Inside a robot's lift, a large ring gear turns on a thin ball bearing round a fixed hub. The gear's weight rests on the bearing through a lip above it. This part keeps gear and bearing together from below.
- Bearing: 100 × 125 × 13 mm, its lower face flush with the gear's. The outer ring's face runs from 117 to 125 mm in diameter; inside that are the seal, which must not be pressed, and the inner ring, which stands still.
- Gear: four M5 threads on a 138 mm circle in its lower face.
- Hub: 105 mm in diameter below the bearing, standing still.
- Close to the hub, cables pass 10 mm below the gear's face.
- Axial force under 200 N; greasy surroundings.
- 200 a year.

Only the outer ring may be touched, and just 4 mm of its face is on offer. A flat ring with a 120 mm bore covers the outer 2.5 mm of it, stays 1.5 mm clear of the seal, and passes the fixed hub with 7.5 mm all round.

Under 200 N spread over four screws, 3 mm of S235 is ample. With button-head screws the stack is under 6 mm deep, so it clears the cables. The outside diameter of 152 mm leaves 7 mm from the screw circle to the edge.

It is laser-cut, tumbled and zinc-plated. The bore needs no machining, because the gear centres the bearing and this ring only holds it in.

CAD program (OpenSCAD, mm):

```openscad
// Bearing retainer.

$fn = 192;

RETAINER_T = 3;
RETAINER_PCD = 138;
CLEAR_5 = 5.5;
RING_LIP = 120;

module circle_of(pcd, count, start = 45) {
    for (k = [0 : count - 1])
        rotate(start + 360 * k / count)
            translate([pcd / 2, 0])
                children();
}

linear_extrude(height = RETAINER_T)
    difference() {
        circle(r = RETAINER_PCD / 2 + 7);
        circle(d = RING_LIP);
        circle_of(RETAINER_PCD, 4)
            circle(d = CLEAR_5);
    }
```
